An infrared receiver lies face down in the belly of a toy drone, under the control board. It needs backing, so that a push on its lens doesn't bend its legs, and shade from stray light inside the belly.

Zero is the receiver's back face, up towards the board, with x = 0 at its legs. The receiver's body runs from x = 1.5 to 8.45 mm, is 5 mm wide and 2.8 mm thick. Three legs, 0.5 x 0.3 mm and 2.54 mm apart, rise at x = 0 into 0.8 mm holes in the board. The board's underside is at +2.6 mm, the belly's inner floor at -1.3 mm. The part is slipped over the legs before soldering, and should help them find their holes. Indoor use, 200,000 a year.

Three jobs sit on one plate of 0.75 mm PP, coloured with carbon black: that stops infrared, while PP alone and many black dyes let it through. Injection moulding makes it in one shot, with all its walls along the pull.

The plate lies on the receiver's back. Three 0.8 mm holes, 2.54 mm apart, hold the legs in line for the board. A leg can stand 0.12 mm off sideways in them, as much as the board's own holes take; 1 mm holes would let it stand 0.23 mm off. Above the plate a three-sided stand rises 1.85 mm and fills the gap to the board: 0.75 + 1.85 = 2.6 mm. A push on the lens then goes into the board and not into the solder joints.

Below the plate a hood of the same plan, but with shorter side walls, comes down 1.2 mm round the receiver, with 0.1 mm of play at each side and 0.05 mm at the far end. It ends 0.1 mm above the belly's floor, so little light gets under it and it never carries load there. Stand and hood are open towards the legs, which need the way out. The outer two reach 2.54 + 0.25 = 2.79 mm from the middle, and the hood's side walls stand from 2.6 mm outward. If these began at x = 1.5 mm, as the stand's do, they would be hard against the legs; so they start at x = 2 mm, which leaves the legs 0.5 mm.

CAD program (FreeCAD, mm):

```python
"""Receiver spacer. Backs the receiver on the board, guides its legs and hoods it from the light in the belly. The receiver's back lies on z = 0, its legs at x = 0."""

import math

import FreeCAD as App
import Part
from FreeCAD import Vector

FINE_DRAFT = 0.6
LED_PITCH = 2.54
BOARD_Z = 9.6
RECEIVER_Z = 4.2
RECEIVER_BEND = 1.5
RECEIVER_L = 6.95
RECEIVER_W = 5
RECEIVER_T = 2.8
THIN_WALL, HOOD_H, HOOD_PLAY, GUIDE_D = 0.75, 1.2, 0.2, 0.8  # the PP mouldings' wall; the spacer's hood, and its holes for the legs, as wide as the board's
HOOD_START = 2  # the hood's side walls keep clear of the outer legs
PAD_CORNER = 0.5

wide, end = RECEIVER_W + HOOD_PLAY + 2 * THIN_WALL, RECEIVER_BEND + RECEIVER_L + HOOD_PLAY / 2 + THIN_WALL


def draft_inset(height):
    return abs(height) * math.tan(math.radians(FINE_DRAFT))


def pad_wire(z, inset):
    """The pad's outline with rounded corners, drawn in by inset."""
    x0, x1 = -GUIDE_D / 2 - THIN_WALL + PAD_CORNER, end - PAD_CORNER
    y = LED_PITCH + THIN_WALL + GUIDE_D / 2 - PAD_CORNER
    corners = ((x1, y, 0), (x0, y, 90), (x0, -y, 180), (x1, -y, 270))
    arcs = [Part.makeCircle(PAD_CORNER - inset, Vector(cx, cy, z), Vector(0, 0, 1), a, a + 90) for cx, cy, a in corners]
    edges = []
    for arc, following in zip(arcs, arcs[1:] + arcs[:1]):
        edges += [arc, Part.makeLine(arc.valueAt(arc.LastParameter), following.valueAt(following.FirstParameter))]
    return Part.Wire(edges)


def wall_wire(start, z, inset):
    """The outline of a wall round three sides, open toward the legs, drawn in by inset."""
    x0, x1 = start + inset, end - 0.05 - inset
    y1 = (wide + 0.05) / 2 - inset
    inner_x = end - THIN_WALL - 0.05 + inset
    inner_y = wide / 2 - THIN_WALL + inset
    points = [(x0, -y1), (x1, -y1), (x1, y1), (x0, y1),
              (x0, inner_y), (inner_x, inner_y), (inner_x, -inner_y), (x0, -inner_y)]
    return Part.makePolygon([Vector(x, y, z) for x, y in points + points[:1]])


inset = draft_inset(THIN_WALL)
pad = Part.makeLoft([pad_wire(0, 0), pad_wire(THIN_WALL, inset)], True, True)
for y in (-LED_PITCH, 0, LED_PITCH):
    pad = pad.cut(Part.makeCone(GUIDE_D / 2, GUIDE_D / 2 + inset, THIN_WALL, Vector(0, y, 0)))

walls = []
for z, start, high in ((THIN_WALL, RECEIVER_BEND, BOARD_Z - RECEIVER_Z - RECEIVER_T - THIN_WALL), (0, HOOD_START, -HOOD_H)):
    # the stand above and the hood below, both open toward the legs
    walls.append(Part.makeLoft([wall_wire(start, z, 0), wall_wire(start, z + high, draft_inset(high))], True, True))

result = pad.fuse(walls).removeSplitter()
Part.show(result)
```
